A camera quadcopter needs a guard round its camera, made as two halves. This is the left one.

Datum: y rearward, z up from the floor plate's underside, thickness measured outward from the inner face.

- The floor plate's top is at z = 2 and the battery deck's underside at z = 25. Each is 2 mm thick, and an M3 x 5 screw comes through each at y = -46.5, 2.35 mm out from the inner face.
- The deck's front edge is at y = -50.5. The plate that carries the electronics begins at y = -42.5.
- Two M2 spacers join the halves, at (y, z) = (-62, 41.7) and (-54.5, 36.5). Their M2 x 6 screws need 4 mm of thread in the spacer.
- A soft camera mount, made to suit, plugs into an opening in the side.
- Propellers sweep past 10.5 mm out.
- In a crash, 100 N pushes rearward on the front edge at z = 20.
- 500 a year, light, used on damp grass.

The M3 screws enter on edge, so the half needs thickness at its lugs but hardly anywhere else. I mill it from 7075-T6, 4.7 mm thick, and pocket it to a 2 mm web. Anodising suits damp use.

Each lug is 3 mm high: an M3 x 5 screw through a 2 mm plate gets one diameter of thread and ends flush. The wall beside the thread is only 0.85 mm, which a crash test must prove.

The front rail keeps the full 4.7 mm, because the 100 N lands there. Behind it a tall, leaning window takes the camera mount, and a smaller one lightens the lower corner. The web sweeps up with a 3 mm radius into a full-thickness bow at the rear. The spacers' screws sit in the pocket on the 2 mm web, which leaves them 4 mm of thread. Inside corners are at least 1.8 mm in radius, so small end mills reach them all. A 1.6 mm tie hole sits near the top.

The part in FreeCAD (millimetres):

```python
"""Cage left. Lies on its inner face: X is the frame's y, Y the frame's z."""

import math

import FreeCAD as App
import Part
from FreeCAD import Vector

PLATE_T = 2.0
M3 = 3.0
M2_CLEAR = 2.2
SHORT_SCREW_L = 5.0
POST_L = 23.0
Z_BAY = PLATE_T
Z_TOP = Z_BAY + POST_L
CAGE_GAP, CAGE_T = 20.0, 4.7           # the gap is the crossbars' length
LUG = (CAGE_GAP / 2 + CAGE_T / 2, -46.5)
WEB_T, CAGE_CHAMFER = 2.0, 0.3
CAGE_R = 1.8                           # smallest inside corner
NOSE_Y, LUG_END = -78.2, LUG[1] + 3.0
LUG_T = SHORT_SCREW_L - PLATE_T        # one diameter of thread, and the screw ends flush
LUG_LOW, LUG_HIGH = Z_BAY + LUG_T, Z_TOP - LUG_T
CAGE_OUTLINE = [
    (NOSE_Y, 14.5, 0.6), (-57, Z_BAY, 1), (LUG_END, Z_BAY, 0.5), (LUG_END, LUG_LOW, 0.5), (-51, LUG_LOW, 4), (-54, 10, 8),
    (-54, 17, 8), (-52, LUG_HIGH, 4), (LUG_END, LUG_HIGH, 0.5), (LUG_END, Z_TOP, 0.5), (-52.6, Z_TOP, CAGE_R),
    (-52.6, 33, 10), (-50.6, 40.4, 1.5), (-61.3, 44.2, CAGE_R), (-61.3, 45.9, 0.6), (-62.6, 47.1, 0.6), (-64.8, 45.2, 1),
    (-70.8, 39.3, 0.6), (NOSE_Y, 22.5, 0.6)]
CAMERA_WINDOW = [(-75.5, 16.3, 3), (-63.7, 9.4, 2.5), (-55.3, 30.2, 3), (-57.8, 36.2, 5), (-64.4, 40.4, 2.5), (-68.2, 37, 6), (-75.5, 21.8, 6)]
GUSSET_WINDOW = [(-63.3, 7.7, CAGE_R), (-55.8, 3.3, CAGE_R), (-55.8, 21, CAGE_R)]
COVE_CENTRE, COVE_ARC, COVE_R = (-41.0, 13.5), 15.0, 3.0   # the web sweeps up into the rear bow
BOW_Y = COVE_CENTRE[0] - COVE_ARC
RAIL_Y = NOSE_Y + 2.0                  # back of the front rail
CAGE_POCKET = [(RAIL_Y, 15.6, 2), (BOW_Y, 3.6, 2), (BOW_Y, COVE_CENTRE[1], 0), (-46, 20, 0), (-46, 50, 0), (-55.8, 50, 0), (-69.1, 38.2, 2), (RAIL_Y, 22, 2)]
BARS = [(-62, 41.7), (-54.5, 36.5)]
TIE_HOLE, TIE_HOLE_D = (-53.3, 39.3), 1.6
UP = Vector(0, 0, 1)


def rounded(corners):
    """A face from corners (x, y, radius)."""
    points = [Vector(x, y, 0) for x, y, _ in corners]
    bends = []
    for i, (_, _, radius) in enumerate(corners):
        p = points[i]
        back = (points[i - 1] - p).normalize()
        ahead = (points[(i + 1) % len(points)] - p).normalize()
        half = back.getAngle(ahead) / 2
        reach = radius / math.tan(half)
        middle = p + (back + ahead).normalize() * (radius / math.sin(half) - radius)
        bends.append((p + back * reach, middle, p + ahead * reach))
    edges = []
    for i, (start, middle, end) in enumerate(bends):
        edges.append(Part.LineSegment(bends[i - 1][2], start).toShape())
        if corners[i][2] > 0:
            edges.append(Part.Arc(start, middle, end).toShape())
    return Part.Face(Part.Wire(edges))


def cove_point(r, z):
    """A point of the cove's profile, r out from its centre."""
    return Vector(COVE_CENTRE[0] - r, COVE_CENTRE[1], z)


pocket = rounded(CAGE_POCKET).translated(UP * WEB_T).extrude(UP * CAGE_T)
rim = COVE_ARC + COVE_R
cove_low = cove_point(rim, WEB_T)
cove_high = cove_point(rim, WEB_T + 2 * COVE_R)
profile = Part.Wire([
    Part.Arc(cove_low, cove_point(COVE_ARC, WEB_T + COVE_R), cove_high).toShape(),
    *Part.makePolygon([cove_high, cove_point(rim, 2 * CAGE_T), cove_point(0, 2 * CAGE_T),
                       cove_point(0, 0), cove_point(rim, 0), cove_low]).Edges])
cove = Part.Face(profile).revolve(Vector(*COVE_CENTRE, 0), Vector(0, 0, -1), 90)
pocket = pocket.cut(cove)

cage = rounded(CAGE_OUTLINE).extrude(UP * CAGE_T)
cage = cage.makeChamfer(CAGE_CHAMFER, [e for e in cage.Edges if e.CenterOfMass.z > CAGE_T - 0.01])
cage = cage.cut(pocket)
for window in (CAMERA_WINDOW, GUSSET_WINDOW):
    cage = cage.cut(rounded(window).extrude(UP * CAGE_T))
for x, y in BARS:
    cage = cage.cut(Part.makeCylinder(M2_CLEAR / 2, CAGE_T + 2, Vector(x, y, -1)))
cage = cage.cut(Part.makeCylinder(TIE_HOLE_D / 2, CAGE_T + 2, Vector(*TIE_HOLE, -1)))
# tapped through both lugs
cage = cage.cut(Part.makeCylinder(M3 / 2, Z_TOP + 2, Vector(LUG[1], 0, CAGE_T / 2), Vector(0, 1, 0)))

result = cage.removeSplitter()
Part.show(result)
```
